Design the shaft of a servo motor for 4,000 rpm and 3.6 Nm peak; 1,500 a year. Distances run rearward from the machine's mounting face.

- In front: end 14 k6 x 30 mm, key 5 x 5 x 20 at its middle, M5 thread. A hub seats on a shoulder at 0. Load: 200 N across the middle, 80 N along.
- Lip seal for about 17 mm, from 2.3 to 7.3 mm.
- Bearing 17 x 12 from 10 to 22 mm, fixed both ways, fitted over the front end.
- Rotor core, 18 H7 bore, from 50 to 95 mm, with a 4 mm balancing plate at each end. All are pressed on from the rear.
- Bearing 12 x 8 from 106 to 114 mm.
- Spacer, 12.1 mm bore, to 120 mm.
- Sensor rotor, 9.52 mm bore, to 136 mm, with a 2 x 2 x 8 key in line with the front one.
- Then an M8 x 1 nut, 9.2 mm high.

Except for the keys, every part goes on from one end or the other, so the diameters step down both ways from a 22 mm collar. It stops the core on one side and the front bearing on the other. I turn the shaft from C45 between centres, mill both keyways in one line and grind the seats.

The core's seat is 18.04 mm, a press fit that carries the torque without a key. The front bearing sits on 17.01 mm, with a circlip groove before it. The seal's track is 16.9 mm, so the bearing passes without scratching it. The track is induction-hardened, as is the hub's 16.1 mm shoulder, and a 1.5 mm ramp between them leads the seal on.

The hub's corner has an undercut of 13.5 mm. There 200 N x 15 mm gives 12 MPa in bending and 3.6 Nm gives 7 MPa in shear, little for C45. Undercuts at the other seats let the rings sit square.

The model, in OpenSCAD:

```openscad
// Shaft. Its z runs forward from the rear end of the motor's housing; the machine's mounting face, the brief's 0, is at z = 169.

$fn = 96;
eps = 0.01;

PITCH = 0.8;  // M5
LEAD_IN = 0.5;
EDGE = 0.3;
HOUSING_L = 161;
CHAMBER_L = 40;
FLANGE_T = 8;
FRONT_BEARING_Z = -14;
FRONT_BEARING = [17, 40, 12];  // bore, outside, width
REAR_BEARING = [12, 28, 8];
SHAFT_CLIP_D = 16.2;
SHAFT_CLIP_T = 1;
CLIP_PLAY = 0.1;
WAVE_GAP = 2;
CARRIER_T = 5;
CARRIER_WALL = 18;
RESOLVER_L = 16;
RESOLVER_BORE = 9.52;
RESOLVER_PROUD = 2;
RESOLVER_KEY = [2, 8, 1.2];  // DIN 6885 A: width, length, depth in the shaft
SHEET_T = 0.5;
SHEETS = 90;
STACK_AT = 74;
STACK_L = SHEETS * SHEET_T;
CORE_BORE = 18;
PLATE_T = 4;
END_D = 14;
END_L = 30;
END_THREAD = 5;
END_THREAD_L = 12.5;
END_CENTRE_D = 7;  // 60 degree centres
TAIL_CENTRE_D = 3;
KEY_W = 5;
KEY_L = 20;
KEYWAY_DEPTH = 3;
KEY_FIT = 0.03;  // P9
COLLAR_D = 22;
REAR_SHOULDER_D = 16;
CLIP_LAND = 1.3;
TRACK_D = FRONT_BEARING[0] - 0.1;  // h11: the bearing passes over the seal's track without touching it
SHOULDER_D = 16.1;  // a hub bears on this face; the seal rides up the 15 degree ramp behind it
RAMP_L = 1.5;
TAIL_THREAD = 8;
TAIL_AT = 22.5;
BEARING_FIT = 0.01;
RESOLVER_FIT = -0.02;
CORE_FIT = 0.04;  // the top of s6, in the H7 bores of core and plates
UNDERCUT_W = 1.5;
UNDERCUT_DEPTH = 0.25;
CARRIER_AT = CHAMBER_L - CARRIER_T;
RESOLVER_AT = CARRIER_AT - RESOLVER_PROUD;
RESOLVER_KEY_AT = RESOLVER_AT + RESOLVER_L / 2;
WAVE_AT = CARRIER_AT + CARRIER_WALL;
REAR_BEARING_AT = WAVE_AT + WAVE_GAP;
SPACER_AT = RESOLVER_AT + RESOLVER_L;
STACK_END = STACK_AT + STACK_L;
FRONT_BEARING_AT = HOUSING_L + FRONT_BEARING_Z;
SHAFT_CLIP_AT = FRONT_BEARING_AT + FRONT_BEARING[2];
TRACK_AT = SHAFT_CLIP_AT + SHAFT_CLIP_T + CLIP_PLAY + CLIP_LAND;
FACE_AT = HOUSING_L + FLANGE_T;
TIP_AT = FACE_AT + END_L;
KEY_AT = FACE_AT + END_L / 2;

CORE_SEAT_AT = STACK_AT - PLATE_T;
COLLAR_AT = STACK_END + PLATE_T;
REAR_SHOULDER_AT = REAR_BEARING_AT + REAR_BEARING[2];
RESOLVER_SEAT_AT = RESOLVER_AT + 1;
RESOLVER_SHOULDER_AT = SPACER_AT + 2;

// Journal diameters
resolver = RESOLVER_BORE + RESOLVER_FIT;
rear = REAR_BEARING[0] + BEARING_FIT;
core = CORE_BORE + CORE_FIT;
front = FRONT_BEARING[0] + BEARING_FIT;
end = END_D + BEARING_FIT;

// Diameter, z, width
SHAFT_GROOVES = [
    [TAIL_THREAD - 1.5, RESOLVER_SEAT_AT - UNDERCUT_W, UNDERCUT_W],
    [resolver - 2 * UNDERCUT_DEPTH, RESOLVER_SHOULDER_AT - UNDERCUT_W, UNDERCUT_W],
    [rear - 2 * UNDERCUT_DEPTH, REAR_SHOULDER_AT - UNDERCUT_W, UNDERCUT_W],
    [core - 2 * UNDERCUT_DEPTH, COLLAR_AT - UNDERCUT_W, UNDERCUT_W],
    [front - 2 * UNDERCUT_DEPTH, FRONT_BEARING_AT, UNDERCUT_W],
    [end - 2 * UNDERCUT_DEPTH, FACE_AT, UNDERCUT_W],
    [SHAFT_CLIP_D, SHAFT_CLIP_AT, SHAFT_CLIP_T + CLIP_PLAY]
];

// z of the middle, height of the floor, length, width
KEYWAYS = [
    [KEY_AT, END_D / 2 - KEYWAY_DEPTH, KEY_L, KEY_W - KEY_FIT],
    [RESOLVER_KEY_AT, resolver / 2 - RESOLVER_KEY[2], RESOLVER_KEY[1], RESOLVER_KEY[0] - KEY_FIT]
];

// From tail to tip
SHAFT_OUTLINE = [
    [0, TAIL_AT], [TAIL_THREAD, TAIL_AT, 0.7], [TAIL_THREAD, RESOLVER_SEAT_AT],
    [resolver, RESOLVER_SEAT_AT, EDGE], [resolver, RESOLVER_SHOULDER_AT],
    [rear, RESOLVER_SHOULDER_AT, EDGE], [rear, REAR_SHOULDER_AT],
    [REAR_SHOULDER_D, REAR_SHOULDER_AT, EDGE], [REAR_SHOULDER_D, CORE_SEAT_AT - 2],
    [core, CORE_SEAT_AT], [core, COLLAR_AT],
    [COLLAR_D, COLLAR_AT, EDGE], [COLLAR_D, FRONT_BEARING_AT, EDGE],
    [front, FRONT_BEARING_AT], [front, TRACK_AT - 0.2],
    [TRACK_D, TRACK_AT], [TRACK_D, FACE_AT - RAMP_L], [SHOULDER_D, FACE_AT],
    [end, FACE_AT], [end, TIP_AT, LEAD_IN], [0, TIP_AT]
];

// A turned outline of [diameter, z]; a third number chamfers that square corner.
function chamfered(corners) = [
    for (k = [0 : len(corners) - 1])
        let (c = corners[k], n = len(corners))
        each len(c) == 3
            ? [for (near = [corners[(k + n - 1) % n], corners[(k + 1) % n]])
                [c[0] + 2 * c[2] * sign(near[0] - c[0]), c[1] + c[2] * sign(near[1] - c[1])]]
            : [c]
];

// The face that is revolved about z.
module half_section(corners) {
    polygon([for (p = chamfered(corners)) [p[0] / 2, p[1]]]);
}

module turned() {
    rotate_extrude()
        difference() {
            half_section(SHAFT_OUTLINE);
            for (g = SHAFT_GROOVES)
                translate([g[0] / 2, g[1]])
                    square([(COLLAR_D + 1 - g[0]) / 2, g[2]]);
        }
}

module keyway(at, floor_y, length, width) {
    translate([0, floor_y, at])
        rotate([-90, 0, 0])
            linear_extrude(width)
                hull()
                    for (side = [-1, 1])
                        translate([0, side * (length - width) / 2])
                            circle(d = width);
}

// A 60 degree centre, sunk down from z = 0.
module centre(d) {
    depth = d / 2 / tan(30);
    translate([0, 0, -depth])
        cylinder(h = depth + eps, r1 = 0, r2 = (depth + eps) * tan(30));
}

module hole(d, depth) {
    translate([0, 0, -depth])
        cylinder(h = depth + eps, d = d);
}

difference() {
    turned();
    for (k = KEYWAYS)
        keyway(k[0], k[1], k[2], k[3]);
    translate([0, 0, TIP_AT]) {
        centre(END_CENTRE_D);
        hole(END_THREAD, END_THREAD_L);
        hole(END_THREAD - PITCH, END_THREAD_L + 2 * PITCH);
    }
    translate([0, 0, TAIL_AT])
        mirror([0, 0, 1])
            centre(TAIL_CENTRE_D);
}
```
